The hatch of our drone hangs on two friction hinges, each screwed to a thermoformed plastic wall only 1.2 mm thick. Behind the wall we need something that keeps the nuts from dishing it.

Use the midpoint between the screws as datum. The two M3 screws are 16.4 mm apart on a horizontal line and pass through 3.4 mm holes. The hinge outside is 26 mm wide, and its lower edge is 4.8 mm below the screw line. Inside, a ledge of the shell runs 7 mm above that line.

The hinge resists turning with 0.4 N m, so opening the hatch pries it off the wall: 400 N mm / 4.8 mm = 83 N, shared by both screws. The space is dry, but the aircraft vibrates. We use 200 a year.

A flat strip is enough, cut by laser from 1.5 mm 6061 sheet. It is 26 mm long, as wide as the hinge, so wall and hinge are backed over the same length. It is 10 mm high: wide enough for an M3 nut, and its upper edge at 5 mm stays 2 mm below the ledge.

Two 3.4 mm holes, 16.4 mm apart, match the wall. One strip for both screws also keeps them from working separately in the plastic.

A bare nut would press on about 17 mm², so 42 N a screw would give about 2.4 MPa on a thin sheet. The strip spreads the whole 83 N over about 238 mm², or 0.35 MPa. Its corners have a 2 mm radius.

The model, in FreeCAD:

```python
"""Hinge backer, drawn lying flat: the origin is midway between the screws on the face toward the wall, Y runs along the screw line, and X points up once it is fitted."""

import FreeCAD as App
import Part
from FreeCAD import Vector

M3_CLEAR = 3.4
HINGE_W = 26
HINGE_SCREWS = (-8.2, 8.2)
BACKER_T = 1.5


def posts(spots, d, z0, z1):
    """Upright bosses or holes."""
    return [Part.makeCylinder(d / 2, z1 - z0, Vector(x, y, z0)) for x, y in spots]


def block(xs, ys, zs, r=0):
    """A pad or pocket between limits, with upright corners of radius r."""
    xs, ys, zs = sorted(xs), sorted(ys), sorted(zs)
    box = Part.makeBox(xs[1] - xs[0], ys[1] - ys[0], zs[1] - zs[0], Vector(xs[0], ys[0], zs[0]))
    if not r:
        return box
    upright = [e for e in box.Edges if e.BoundBox.XLength < 0.01 and e.BoundBox.YLength < 0.01]
    return box.makeFillet(r, upright)


def about(width, middle=0):
    return middle - width / 2, middle + width / 2


backer = block(about(10), about(HINGE_W), (0, BACKER_T), 2)
backer = backer.cut(posts([(0, y) for y in HINGE_SCREWS], M3_CLEAR, 0, BACKER_T))

result = backer.removeSplitter()
Part.show(result)
```
